This is the back shell of a hand-held dispenser, 10,000 a year, wiped with ethanol. Measure x up from the foot, y sideways and z forward from the tip's axis, in mm.

- Closes on the front shell at z -0.5 and, behind that, on the edge of its foot at x 10, round an 8 mm corner. Foot slots 1.4 x 3.4 at y ±14.1, z -6.8. Screws with 3.8 mm heads from behind, into bosses: x 98.5, y ±10.6, boss face z -5.5; x 195, y 0, boss face z 10.
- Sensor board, rear face z -10.4, screws at x 49, 123 and 149.5.
- Oval trigger 18 x 12 at x 137, travel 1.4, stopped both ways; its 3 mm spring passes through the middle.
- Cam plate 22.6 wide, rear face z -14.1, lower edge x 12.6, slides up 10. Sprung teeth at x 50 must click at both ends.
- Lever bosses, 4.4 across, slide with the cam plate; from x 10.2 and 15.8 they pass through the back. So does a 7 mm piston head at x 13 to 16.
- A moving screw reaches x 170 on the axis; sensor wires must stay clear.
- A beeper must be heard.

Most of this shell's work is guiding things that slide, so the guides are moulded into its floor. PC-ABS at 1.6 mm gives a tough skin, and every rail and post draws in the mould's opening direction.

Two rails end 0.1 mm behind the cam plate and two more, with their draft, stand 0.2 mm beside it. Stops meet its lower edge. A block 7.4 mm long on each side lies between the two places of the sprung tooth, which snaps over it and holds at either end.

The trigger's well clears the oval by 0.2 mm. A bridge 7 mm wide crosses it: one face stops the press, and a 3.4 mm hole lets the spring through.

Two tabs, 1.3 mm long, reach 1 mm into the foot, so only three screws are needed. Their heads sink into wells 4.4 mm wide. A 1 mm bulkhead at x 172.5, with a slot for the wires, keeps their slack away from the screw. Three slits let the beeper out.

CAD program (CadQuery, mm):

```python
"""Rear housing. The origin is the brief's, but x runs down toward the foot, so places above the foot have negative x."""

from math import hypot, radians, tan
import cadquery as cq

DRAFT, LEAST_DRAFT, WALL, SEAM_GAP = 1, 0.6, 1.6, 0.2
CORNER_R, ROOT_R = WALL / 2, WALL / 4  # inside corners between walls, and at the roots of ribs
BOSS, PILOT, CLEAR, WELL = 4.4, 1.6, 2.2, 4.4  # for 2 mm thread-forming screws
LENGTH, BACK, SEAM = 202, -19, -0.5
HALF_WIDTHS = [(-220, 18), (-145, 18), (-116, 16.6), (-104, 16.4), (-86, 18), (-55, 17.4), (20, 17.4)]
CROWNS = [(-220, 44), (-138, 50), (-128, 43), (-121, 27.2), (-104, 28.1), (-83, 29), (-55, 28.2), (20, 28.2)]
STATIONS = [*range(-206, -140, 13), *range(-134, -110, 5), *range(-107, -70, 8), *range(-64, 10, 14)]
FRONT_ARCH = [(1, 0), (0.92, 0.85), (0.92, 1), (0.85, 1.06)]  # poles of half a section, in half widths and heights
REAR_ARCH = [(1, 0), (0.98, 0.85), (1.04, 0.92), (0.7, 1.115)]
HEAD = cq.Plane(cq.Location((-160, 0, 30), (0, -11, 0)))  # the display face
HEAD_LEAN = 5
REAR_END = -10
SEAM_R = 8
FOOT = 2
TAB_Y, TAB_Z = (13.5, 14.7), (-8.3, -5.3)
TAB_IN, TAB_KEEL = 1.3, -11.3
CASE_SCREWS = [(-98.5, -10.6, -5.5), (-98.5, 10.6, -5.5), (-195, 0, 10)]
SOUND_SLITS = (-184, -181, -178)
BULKHEAD_X, BULKHEAD_TOP, WIRE_SLOT_Y, WIRE_SLOT_Z = -172.5, 5, -6, -11
SENSOR_Z = -10.4
SENSOR_SCREWS = [(-49, 0), (-123, 0), (-149.5, 0)]
LEVER_TRAVEL, LEVER_SCREWS, GATE_X, GATE_Y = 10, [(-10.2, 0), (-15.8, 0)], -6.8, 4.4
CAM_LOW = -14.1
CAM_Y = 11.3
RAMP = [(-35, 9.3), (-25, 6.5)]
CAM_STOP_X = -12.6
DETENT_X = -50
TRIGGER_X = -137
TRIGGER = (9, 6)
TRIGGER_STOP = -16.4
TRIGGER_SEAT = -14.9
BRIDGE = 7
TRIGGER_SPRING = {"wire": 0.4, "outer": 3, "active_coils": 6, "free_length": 5.6, "fitted_length": 5.3}
FLANGE_D = 24


def span(a, b, side):
    return sorted((side * a, side * b))


def block(xs, ys, z0, z1, draft=DRAFT):
    """A block that has the given plan at z0 and narrows toward z1."""
    lean = abs(z1 - z0) * tan(radians(draft))
    length, width = xs[1] - xs[0], ys[1] - ys[0]
    return (
        cq.Workplane("XY", origin=((xs[0] + xs[1]) / 2, (ys[0] + ys[1]) / 2, z0))
        .rect(length, width)
        .workplane(offset=z1 - z0)
        .rect(length - 2 * lean, width - 2 * lean)
        .loft(ruled=True)
        .val()
    )


def post(x, y, d, z0, z1, draft=0.0):
    """A round post or hole of diameter d at z0, which widens toward z1."""
    base, way, high = cq.Vector(x, y, z0), cq.Vector(0, 0, z1 - z0), abs(z1 - z0)
    if draft:
        return cq.Solid.makeCone(d / 2, d / 2 + high * tan(radians(draft)), high, base, way)
    return cq.Solid.makeCylinder(d / 2, high, base, way)


def across(corners, half=40):
    """A side view (x, z), drawn out to both sides."""
    return cq.Workplane("XZ", origin=(0, half, 0)).polyline(corners).close().extrude(2 * half)


def edges_at(body, *spots):
    """The edges whose middles lie nearest to the spots and to their mirror images."""
    both = [cq.Vector(x, side * y, z) for x, y, z in spots for side in ((-1, 1) if y else (1,))]
    return [min(body.Edges(), key=lambda edge: (edge.positionAt(0.5) - spot).Length) for spot in both]


def arch(x, half, high, poles):
    return cq.Edge.makeBezier([cq.Vector(x, u * half, v * high) for u, v in poles + [(-u, v) for u, v in poles[::-1]]])


def faired(rows, x, reach=5):
    """The size at x on straight lines between rows, with the corners faired over reach."""
    straight = lambda s: next(a + (b - a) * (s - p) / (q - p) for (p, a), (q, b) in zip(rows, rows[1:]) if s <= q)
    return sum(straight(x + reach * k / 10) for k in range(-10, 11)) / 21


def foot_face(inset=WALL):
    """The foot's end in side view: square outside, drafted inside."""
    return [(-inset / WALL * (FOOT + (z - FLANGE_D / 2 - 2) * tan(radians(LEAST_DRAFT))), z) for z in (-60, 60)]


def hull(inset=0.0):
    """The whole body, inset below its skin."""
    sections = []
    for x in STATIONS:
        half, slope = faired(HALF_WIDTHS, x, 8) - inset, (faired(CROWNS, x + 1) - faired(CROWNS, x - 1)) / 2
        sections.append(cq.Wire.assembleEdges([
            arch(x, half, faired(CROWNS, x) - inset * hypot(1, slope), FRONT_ARCH),
            arch(x, half, BACK + inset, REAR_ARCH),
        ]))
    end = [(inset - LENGTH + abs(z) * tan(radians(lean)), SEAM + z) for z, lean in ((60, HEAD_LEAN), (0, 0), (-60, DRAFT))]
    above_head = cq.Workplane(HEAD).workplane(offset=-inset).rect(400, 100).extrude(60)
    return (
        cq.Workplane(obj=cq.Solid.makeLoft(sections))
        .intersect(across([*foot_face(inset), *end]))
        .cut(above_head)
    )


def rear_side(gap=0.0):
    """All that lies behind the seam."""
    return (
        across([(-220, SEAM), (REAR_END - gap, SEAM), (REAR_END - gap + 0.7, -40), (-220, -40)])
        .edges(cq.selectors.NearestToPointSelector((REAR_END - gap, 0, SEAM)))
        .fillet(SEAM_R)
    )


def screw_wells():
    return [post(x, y, WELL, z - WALL, BACK - 2, LEAST_DRAFT) for x, y, z in CASE_SCREWS]


def oval(grow, z0, z1, draft=DRAFT):
    """The trigger's outline, which narrows toward z1."""
    lean = abs(z1 - z0) * tan(radians(draft))
    return (
        cq.Workplane("XY", origin=(TRIGGER_X, 0, z0))
        .ellipse(TRIGGER[0] + grow, TRIGGER[1] + grow)
        .workplane(offset=z1 - z0)
        .ellipse(TRIGGER[0] + grow - lean, TRIGGER[1] + grow - lean)
        .loft()
        .val()
    )


def trigger_well():
    """The trigger's hole, less the bridge that stops the trigger and guides its spring."""
    bridge = block((TRIGGER_X - BRIDGE / 2, TRIGGER_X + BRIDGE / 2), (-10, 10), TRIGGER_SEAT, TRIGGER_STOP)
    return (
        cq.Workplane(obj=oval(0.2, TRIGGER_SEAT, BACK - 1, -LEAST_DRAFT))
        .cut(bridge)
        .union(post(TRIGGER_X, 0, TRIGGER_SPRING["outer"] + 0.4, BACK, TRIGGER_SEAT))
    )


def back_openings():
    """The piston's gate, the lever's slot and the beeper's slits."""
    end, half = LEVER_SCREWS[1][0] - LEVER_TRAVEL - BOSS / 2, BOSS / 2 + 0.25
    return [
        block((GATE_X - LEVER_TRAVEL, 0), (-GATE_Y, GATE_Y), BACK - 1, -16, -DRAFT),
        block((end, 0), (-half, half), BACK - 1, -16, -DRAFT),
        *[block((x - 0.5, x + 0.5), (-4, 4), BACK - 1, -16, -DRAFT) for x in SOUND_SLITS],
    ]


guides = [(x, faired(HALF_WIDTHS, x, 8) - WALL) for x in (-30, -62, -152, -180)]

# Screw wells, board posts, the trigger's well, and the cam plate's rails, stops and detents
housing = (
    cq.Workplane(obj=oval(1.6, BACK, TRIGGER_SEAT))
    .union(cq.Workplane().add([post(x, y, WELL + 2.4, z, BACK, LEAST_DRAFT) for x, y, z in CASE_SCREWS]))
    .union(cq.Workplane().add([post(x, y, BOSS, SENSOR_Z, BACK, DRAFT) for x, y in SENSOR_SCREWS]))
)
for side in (-1, 1):
    housing = (
        housing
        .union(block((RAMP[0][0] - LEVER_TRAVEL, REAR_END - 0.5), span(6.6, 7.9, side), BACK, CAM_LOW - 0.1))
        .union(block((RAMP[0][0] - LEVER_TRAVEL + 2, CAM_STOP_X + 1), span(CAM_Y + 0.1, CAM_Y + 1.4, side), BACK, -11))
        .union(block((CAM_STOP_X - 0.1, CAM_STOP_X + 1.6), span(9.2, TAB_Y[1], side), BACK, -11))
        .union(block((DETENT_X - LEVER_TRAVEL + 1.3, DETENT_X - 1.3), span(CAM_Y + 0.1, CAM_Y + 1.5, side), BACK, -11))
        .union(block((-14, 0), span(TAB_Y[0], 18, side), TAB_Z[1], BACK, -DRAFT))
        .union(cq.Workplane().add([block((x - 0.7, x + 0.7), span(y - 1.5, y + 2, side), SEAM, BACK, -0.5) for x, y in guides]))
    )

# A slotted bulkhead keeps the slack of the sensors' wires from the lead screw
housing = (
    housing
    .union(block((BULKHEAD_X - 0.5, BULKHEAD_X + 0.5), (-14.5, 14.5), BULKHEAD_TOP, BACK, -0.5))
    .cut(block((BULKHEAD_X - 2, BULKHEAD_X + 2), (WIRE_SLOT_Y - 1.5, WIRE_SLOT_Y + 1.5), WIRE_SLOT_Z, BULKHEAD_TOP, -DRAFT))
    .intersect(hull(WALL / 2))
    .cut(cq.Workplane(obj=block((-20, 2), (-20, 20), -2, -25, 0)).cut(rear_side(SEAM_GAP)))
    .union(hull().intersect(rear_side(SEAM_GAP)).cut(hull(WALL)))
)

# Rounds along the end wall and at the roots of rails, posts and bulkhead; at the wells in the flanks they would sink the skin
floor = sorted(housing.faces().vals(), key=lambda face: face.Area())[-2]
cam_guides = edges_at(floor, *[((RAMP[0][0] - LEVER_TRAVEL + CAM_STOP_X) / 2, y, CAM_LOW - 1) for y in (CAM_Y, CAM_Y + 1.4)])
roots = [edge for root in floor.innerWires() if abs(root.Center().y) < 9 for edge in root.Edges()]
housing = housing.newObject(roots + cam_guides).fillet(ROOT_R)
housing = housing.newObject(edges_at(housing.val(), (WALL - LENGTH, 0, BACK + WALL))).fillet(CORNER_R)

for side in (-1, 1):
    # Tabs that go into the foot, and ribs that line up the front housing
    tab = cq.Workplane(obj=block((-13, TAB_IN - FOOT), span(*TAB_Y, side), TAB_KEEL, TAB_Z[1], LEAST_DRAFT)).cut(
        block((-FOOT, 1), (-20, 20), BACK, TAB_Z[0], 0)
    )
    ribs = [block((x - 0.7, x + 0.7), span(y - 1.5, y - 0.1, side), SEAM, 1.5) for x, y in guides]
    housing = housing.union(tab).union(cq.Workplane().add(ribs))

housing = (
    housing
    .cut(cq.Workplane().add(screw_wells()))
    .cut(cq.Workplane().add([post(x, y, CLEAR, z - WALL, z) for x, y, z in CASE_SCREWS]))
    .cut(cq.Workplane().add([post(x, y, PILOT - 0.1, BACK + 1.3, SENSOR_Z, LEAST_DRAFT) for x, y in SENSOR_SCREWS]))
    .cut(cq.Workplane().add(back_openings()))
    .cut(trigger_well())
)

result = housing
```
